Hoses and boots knock against the foot of a robot's camera mast, where a thin sheet cover is screwed on. Put a low guard on the deck in front of it.

- The cover's flat front is 70 mm wide and stands upright on a 5 mm steel deck.
- Its two lowest screws sit 5 mm above the deck. Their heads stand 2.75 mm out from the cover and must not be touched.
- The deck has two M5 threads, 110 mm apart, on a line 15 mm ahead of the cover. One is 29 mm to the left of the cover's middle, the other 81 mm to the right.
- A knock is 500 N, level, at the guard's top edge.
- Wet, and washed down often.
- Quantity: 60 a year.

The guard is a solid bar, because a folded strip would dent. I mill it from 6061, which doesn't rust where the paint is knocked off.

It is 22 mm deep and centred on the threads, so its back face stops 1.25 mm short of the screw heads. At 20 mm high it covers them fully. The length of 144 mm leaves 17 mm beyond each screw and spans the cover's whole flat front. The upright edges are rounded to 4 mm so that a hose slides past.

A 500 N knock at the top tips it about its lower edge, 11 mm from the screws: 500 × 20 / 11 = 910 N, shared by two M5 screws. Both pass through plain 5.5 mm holes.

CAD program (CadQuery, mm):

```python
"""Mast sill."""

import cadquery as cq

CLEAR = {3: 3.4, 4: 4.5, 5: 5.5, 6: 6.6, 8: 9, 10: 11, 12: 13.5, 16: 17.5}  # ISO 273 medium
SILL_SCREW = 55


def make_mast_sill():
    return (
        cq.Workplane("XY")
        .box(22, 144, 20, centered=(True, True, False))
        .edges("|Z")
        .fillet(4)
        .faces(">Z")
        .workplane(origin=(0, 0, 20))
        .pushPoints([(0, -SILL_SCREW), (0, SILL_SCREW)])
        .hole(CLEAR[5])
    )


result = make_mast_sill()
```
